A storytelling robot needs a hand at the end of each bare forearm, six a year, that reads as one from 3 m away and is safe for children to touch. The forearm is the elbow servo itself. Measured from the elbow's axis down the arm, its case ends at 30.2 mm, and a plastic ear beyond it offers two M3 screws at 34 mm, 10 mm apart; a rib 1.4 mm wide and 1 mm high runs along the ear's middle to 34.8 mm. A prop of 50 g may hang 76 mm from the axis, with the arm held level in any direction.

The ear's two screws already hold the servo, so I let them hold the hand too. It is then a flat plate on the ear, laser cut from 2 mm aluminium.

Its root starts at 30.5 mm, 0.3 clear of the case. The ear's rib would keep the plate from lying flat, so a notch 2.2 mm wide runs in from the root to 37 mm, past the rib's end.

The plate is 24 mm wide and straight to 54 mm; from there two arcs draw it to a point about 85 mm from the elbow, which gives the outline of closed fingers and room to clip a prop on. The outline alone wouldn't hold a tied prop: at 76 mm the edges close in by 27° a side, so a loop would slide off over the point. The cord therefore goes through a 3.4 mm hole, on the middle line at 76 mm, where the plate is still 13.5 mm wide and 5 mm stay on either side. The point and the root's corners are rounded to 1.5 mm, so that they don't prick. The edges along both faces could cut a child's finger if they stayed as the laser leaves them, so they are rounded to 0.5 mm all round, and at the cord's hole. Only the screws' holes stay square, under the heads.

The prop bends the plate most when it lies flat: 0.05 × 9.81 × 42 mm = 21 N mm at the screws, or 2 MPa on the 15 mm that holes and notch leave.

CAD program (build123d, mm):

```python
"""Hand. Pointed plate on the far ear of the elbow servo; the elbow axis is at the origin."""

from build123d import *

M3_CLEAR = 3.4
SERVO_OUT = 10  # output axis from the middle of the case
EAR_HOLES = [(x, y) for x in (-24, 24) for y in (-5, 5)]  # from the middle of the case
T = 2
HOLDER_SEAT = 41
HAND_W, HAND_STRAIGHT, HAND_TIP = 24, 54, 86  # lengths from the elbow axis
CORD_HOLE, CORD_AT = 3.4, 76  # for a tied prop; from the elbow axis
EDGE_R = 0.5  # children touch the hand


def holes(plane, points, diameter, depth):
    """Holes that run from the plane into the piece that is being built."""
    with BuildSketch(plane) as circles:
        with Locations(*points):
            Circle(diameter / 2)
    extrude(circles.sketch, amount=-depth, mode=Mode.SUBTRACT)


root, half, ear = -SERVO_OUT - HOLDER_SEAT / 2, HAND_W / 2, [(x - SERVO_OUT, y) for x, y in EAR_HOLES if x < 0]
with BuildPart() as hand:
    with BuildSketch() as outline:
        with BuildLine():
            Polyline((-HAND_STRAIGHT, half), (root, half), (root, -half), (-HAND_STRAIGHT, -half))
            for s in (-1, 1):
                TangentArc((-HAND_STRAIGHT, s * half), (-HAND_TIP, 0), tangent=(-1, 0))
        make_face()
        fillet(outline.vertices().group_by(Axis.X)[0] + outline.vertices().group_by(Axis.X)[-1], 1.5)
        with Locations((root, 0)):
            SlotOverall(13, 2.2, mode=Mode.SUBTRACT)  # for the rib on the ear
    extrude(amount=T)
    holes(Plane.XY.offset(T), [(-CORD_AT, 0)], CORD_HOLE, T)
    fillet(hand.edges().group_by(Axis.Z)[0] + hand.edges().group_by(Axis.Z)[-1], EDGE_R)  # before the screws' holes, which stay square
    holes(Plane.XY.offset(T), ear, M3_CLEAR, T)

result = hand.part
```
